- Closes the cable opening in a switchgear cubicle's floor and holds the glands of two armoured supply cables, each 4 × 240 mm².
- Positions count from the opening's centre.
- Floor opening: 510 × 210 mm with 10 mm corner radii. Round it, 640 × 350 mm of floor is free on the upper side.
- Glands: M63, at x ±80, y 0. They hang below, and their lock nuts, 70 mm across flats, tighten from above.
- The cables rise from a trench, so their weight pulls the glands down.
- The glands must touch earthed metal. Each lock nut also has an earth lead of its own.
- Dust and occasional drips; IP52.
- Removable from inside the cubicle.
- Yearly quantity: 40.

The plate lies on top of the floor and is larger than the opening, so the cables' pull presses it onto its rim and doesn't load the screws. At 560 × 260 mm it overlaps the opening by 25 mm on every side. Four 5.5 mm holes for tapping screws lie in the middle of that rim, near the corners. The screws are up to 535 mm apart, so they alone don't close the joint to dust. To reach IP52, the rim is bedded on the floor in an unbroken bead of butyl sealant, laid along the line of the screws so that it closes their holes too. This sealant never sets, so with the screws out the plate can be prised up from inside. It insulates the rim, but the steel screws cut into the metal of the earthed floor and their heads bear on the bare plate, so they earth it. The lock nuts' earth leads do so too.

The glands need bare metal to seat on. Bare mild steel would rust where water drips, and paint would insulate the glands. Aluminium 5052-H32 can stay uncoated, so the glands and their nuts clamp directly on metal.

The sheet is 3.04 mm thick and flat, and a laser cuts its outline and all its holes in one step. The two gland holes are 63.3 mm, which lets an M63 thread through with 0.3 mm to spare. At 160 mm centres the nuts, 81 mm over their corners, stand 79 mm apart, which leaves room for a spanner.

CAD program (OpenSCAD, mm):

```openscad
// Incomer gland plate.

$fn = 96;

THICK = 3.04;  // sheet
SMALL_CORNER = 5;
GLAND_PLATE = [560, 260];  // wide, deep
GLAND_RIM = 25;
GLAND = 63;
GLAND_X = [-80, 80];
SCREW_HOLE = 5.5;

eps = 0.01;


module rounded_rectangle(wide, high, radius) {
    offset(r = radius)
        square([wide - 2 * radius, high - 2 * radius], center = true);
}


module gland_screws() {
    for (x = [-1, 1], y = [-1, 1])
        translate([x * (GLAND_PLATE[0] - GLAND_RIM) / 2, y * (GLAND_PLATE[1] - GLAND_RIM) / 2, -eps])
            cylinder(d = SCREW_HOLE, h = THICK + 2 * eps);
}


// Non-magnetic; its rim is bedded in butyl sealant, which is not drawn
module gland_plate() {
    difference() {
        linear_extrude(THICK)
            rounded_rectangle(GLAND_PLATE[0], GLAND_PLATE[1], SMALL_CORNER);
        gland_screws();
    }
}


difference() {
    gland_plate();
    // gland hole M63
    for (x = GLAND_X)
        translate([x, 0, -eps])
            cylinder(d = GLAND + 0.3, h = THICK + 2 * eps);
}
```
